Needed: 400 a year of a heat barrier that lies on the steel tray below a pump's heating plate. The plate may reach 330 °C, and its underside is 31.5 mm above the tray. Heights are from the tray's top, radii from its centre.

- Casing round it: 197 bore.
- Three hexagonal posts, 10 across flats, pass through on a 100 circle, at 60°, 180° and 300° from the mains inlet's side.
- Wires cross above it, their centres from 12.5 up.
- A drain tube, 8 outside, passes at radius 88, opposite the mains inlet.
- On the mains side an M4 earth stud, 10 high, stands at radius 88. Its wire runs inward and rises at about radius 60.
- A loose ceramic pin, 6 across and 28 long, stands upright at the centre and must be guided. Pushed from below, it presses a 3 mm reset button 28.5 up.

The pad faces a plate at 330 °C, which rules out plastics and foams. Ceramic fibre board takes that heat, does not conduct current and can be laser cut flat. It is 10 thick, which keeps it just under the wires, whose centres run from 12.5 up. At 196 across it drops into the 197 casing.

The three post holes are 14 mm. The posts measure 11.5 across their corners, so they pass with about 1.2 a side.

Two slots, 14 wide, run out to the edge. One clears the drain tube. The other starts 55 from the centre, so the earth stud, its terminal and the first stretch of wire lie in it, and the terminal can be fitted with the pad in place.

The centre hole also guides the reset pin. It is drilled to 6.4, which leaves 0.2 a side. Over 10 mm of guidance the pin's top can lean about 0.2 + 0.04 × 18 = 0.9 mm, and its 6 mm end still covers the whole 3 mm button.

The model, in OpenSCAD:

```openscad
// Insulation pad. Slotted for the casing's earth lug and the drain.

$fn = 192;

CASING_D = 200;
CASING_T = 1.5;
CASING_BORE = CASING_D - 2 * CASING_T;
STUD_CIRCLE = 100;
STUDS = 3;
DRAIN_X = -88;
PAD_T = 10;
PAD_HOLE = 14;
PAD_SLOT_X = 62;
LAGGING_D = CASING_BORE - 1;
RESET_GUIDE = 6.4;
eps = 0.01;

module bolted_disc(d, circle, count, hole, thickness) {
    difference() {
        cylinder(d = d, h = thickness);
        for (i = [0 : count - 1])
            rotate([0, 0, (i + 0.5) * 360 / count])
                translate([circle / 2, 0, -eps])
                    cylinder(d = hole, h = thickness + 2 * eps);
    }
}

difference() {
    bolted_disc(LAGGING_D, STUD_CIRCLE, STUDS, PAD_HOLE, PAD_T);
    translate([0, 0, -eps])
        linear_extrude(PAD_T + 2 * eps) {
            circle(d = RESET_GUIDE);
            for (x = [PAD_SLOT_X, DRAIN_X])
                hull() {
                    translate([x, 0]) circle(d = PAD_HOLE);
                    translate([2 * x, 0]) circle(d = PAD_HOLE);
                }
        }
}
```
